This is the catch wheel of a robot joint's brake, 3,000 a year: it turns with a motor shaft at up to 3,800 rpm, and when power fails two pins rise from below and stop it within a quarter turn, while the shaft slips on at 0.44 N m. Measured from the shaft's axis, the shaft's radius is 10.98 mm, friction linings press on both faces from 11.15 to 14 mm with 44 N, and the pins, 4 mm thick, stand opposite each other at 18.5 mm. Fixed posts begin at 21.3 mm, and the pins rise 2.5 mm from a rest 0.8 mm under the wheel.

The wheel is stopped dead, so it should weigh little and strike hard-faced. I laser cut it from C45, harden it and grind it to 1.5 mm. It weighs about 5 g and carries some 0.08 J at full speed. The ground faces are also what the linings rub on.

Four teeth give a catch every quarter turn, and opposite teeth meet both pins together, so the shaft is not pushed sideways. At the slip torque each tooth bears 0.44 / (2 × 0.0185) = 12 N.

The teeth taper from about 4.5 mm at the root to 3 at the tip. They end at 20.5 mm, level with the pins' outer edge, and their corners pass the posts with 0.7 mm to spare. The disc between them has a radius of 15 mm: it covers the linings and leaves 1.5 mm to the pins. Its hole clears the shaft by 0.12 mm.

CAD program (CadQuery, mm):

```python
"""Small ratchet. The shaft's axis is z, and the wheel's underside lies at z = 11.3, its height in the joint."""

import cadquery as cq


class Small:
    """J4 to J6, round a strain wave reducer of size 17."""
    tail_d = 22
    clutch_r = 14


CLUTCH_Z, SHIMS_T, THRUST_T, LINING_T, FRICTION_H, RATCHET_T = 4.6, 0.8, 0.8, 0.8, 3.5, 1.5  # from the shaft's shoulder: shims, washer, spring, washer, lining, ratchet, lining, washer, circlip
FRICTION_Z = CLUTCH_Z + SHIMS_T + THRUST_T
RATCHET_Z = FRICTION_Z + FRICTION_H + THRUST_T + LINING_T


def catch_r(j):
    return j.clutch_r + 4.5


j = Small

root, tip = j.clutch_r + 1, catch_r(j) + 2
plane = cq.Workplane("XY", origin=(0, 0, RATCHET_Z))
tooth = (
    plane
    .polyline([(root - 2, -2.5), (tip, -1.5), (tip, 1.5), (root - 2, 2.5)])
    .close()
    .extrude(RATCHET_T)
)

part = plane.circle(root).extrude(RATCHET_T)
for angle in (45, 135, 225, 315):
    part = part.union(tooth.rotate((0, 0, 0), (0, 0, 1), angle))

result = part.cut(plane.circle(j.tail_d / 2 + 0.1).extrude(RATCHET_T))
```
